This upright carries the shoulder of a cloth cutter's swing arm above a trolley; 150 are needed a year. Measured from the top of its 200 x 160 mm foot plate, the arm's centre is at 623 mm and the underside of the closing plate, with a cable plug on it, at 747 mm. A flat bearing plate is welded to the front, from about 500 to 745 mm. The arm tilts the upright with 700 N m, either way along the table or across it, and weighs 540 N, acting 130 mm in front of the upright's middle. The table's edge passes 20 mm in front of it. Jacking screws stand 110 mm apart across the foot. A 12 mm trunk cable must climb out of sight, and two thin switch leads join it from the front, 483 mm up.

A closed section suits a load that swings round from one side to the other, and it hides the cable. I use S235 box, 50 x 100 x 4 mm, sawn 747 mm long, with the 100 mm running across the table.

The worst case is the arm along the table, bending the narrow way: 700,000 / 18,900 = 37 MPa, plus about 2 from the offset weight. Stiffness matters more. Over 620 mm that moment leans the shoulder by about 0.25 degrees, which I accept.

The flat 50 mm front face takes the bearing plate's weld, and the open ends are closed by foot and cap. The only hole is 12 mm, in the front wall at 483 mm, for a grommet and the two leads. With cut-to-length stock there is no tooling to pay for. Powder coat follows after welding.

The model, in build123d:

```python
"""Column."""

import math
from build123d import *

RIGHT = (1, 0, 0)
BACK = (0, 1, 0)
UP = (0, 0, 1)
CUT = Mode.SUBTRACT
ARM_Z = 1330
BEAM_HEIGHT = 50
BEAM_Z = (275, 655)
FRAME_TOP = BEAM_Z[1] + BEAM_HEIGHT / 2
DECK = (200, 160, 12)
FOOT_THICK = 15
BOX_WIDTH = 50
BOX_DEPTH = 100
BOX_CORNER = 4
COLUMN_WALL = 4
COLUMN_TOP = 124
COLUMN_FOOT = FRAME_TOP + DECK[2] + FOOT_THICK
SIDE_LEAD_Z = -140


def at(point, way=UP, spin=0):
    """A place whose z axis points along way."""
    return Plane(origin=point, x_dir=(-way[1], way[0], 0) if way[0] and way[1] else BACK if way[0] else RIGHT, z_dir=way).location * Rot(0, 0, spin)


def outline(*corners):
    """A flat face through (x, y) or (x, y, radius) corners."""
    points, turns = [Vector(*c[:2]) for c in corners], []
    for k, corner in enumerate(corners):
        p, radius = points[k], corner[2] if len(corner) > 2 else 0
        a, b = (points[k - 1] - p).normalized(), (points[(k + 1) % len(points)] - p).normalized()
        half = math.radians(a.get_angle(b)) / 2
        turns.append((p + a * (radius / math.tan(half)), p + (a + b).normalized() * (radius / math.sin(half) - radius), p + b * (radius / math.tan(half))) if radius else (p, None, p))
    edges = []
    for (start, middle, end), following in zip(turns, turns[1:] + turns[:1]):
        edges += [Edge.make_three_point_arc(start, middle, end)] if middle is not None else []
        edges += [Edge.make_line(end, following[0])] if (end - following[0]).length > 1e-6 else []
    return Face(Wire(edges))


def oblong(x0, x1, y0, y1, r=0):
    return outline((x0, y0, r), (x1, y0, r), (x1, y1, r), (x0, y1, r))


def centred(width, height, r=0):
    return oblong(-width / 2, width / 2, -height / 2, height / 2, r)


def slab(axis, start, end, face, mode=Mode.ADD, taper=0):
    """Extrudes a sketch along an axis; its coordinates are the other two, in the order x, y, z."""
    plane = {"x": Plane.YZ.offset(start), "y": Plane.XZ.offset(-start), "z": Plane.XY.offset(start)}[axis]
    way = Vector({"x": RIGHT, "y": BACK, "z": UP}[axis]) * math.copysign(1, end - start)
    face = face.moved(plane.location)
    extrude(face if face.normal_at().dot(way) > 0 else -face, abs(end - start), dir=way, taper=taper, mode=mode)


def cut_holes(places, way, wall):
    cutter = Solid.revolve(outline((0, wall[0][1]), *wall).moved(Plane.XZ.location), 360, Axis.Z)
    add([cutter.moved(at(p, way)) for p in places], mode=CUT)


def drill(places, way, d, depth, point=False, counterbore=None, sink=0, lead=0, clear=0):
    """Holes from places along way: flat or through, or ending in the drill's point; clear opens a sloping mouth."""
    mouth = sink or (d + 2 * lead if lead else 0)
    wall = [(mouth / 2, 0), (d / 2, (mouth - d) / 2)] if mouth else [(d / 2, -clear)]
    if counterbore:
        wall = [(counterbore[0] / 2, -clear), (counterbore[0] / 2, counterbore[1]), (d / 2, counterbore[1])]
    cut_holes(places, way, [*wall, (d / 2, depth), (0, depth + 0.3 * d * point)])


def box_section(width, height, wall):
    return Face(centred(width, height, BOX_CORNER).outer_wire(), [centred(width - 2 * wall, height - 2 * wall, max(BOX_CORNER - wall, 0)).outer_wire()])


with BuildPart() as column:
    slab("z", 0, ARM_Z + COLUMN_TOP - COLUMN_FOOT, box_section(BOX_WIDTH, BOX_DEPTH, COLUMN_WALL))
    drill([(0, -BOX_DEPTH / 2, ARM_Z + SIDE_LEAD_Z - COLUMN_FOOT)], BACK, 12, COLUMN_WALL)  # for the side switches' leads

result = column.part
```
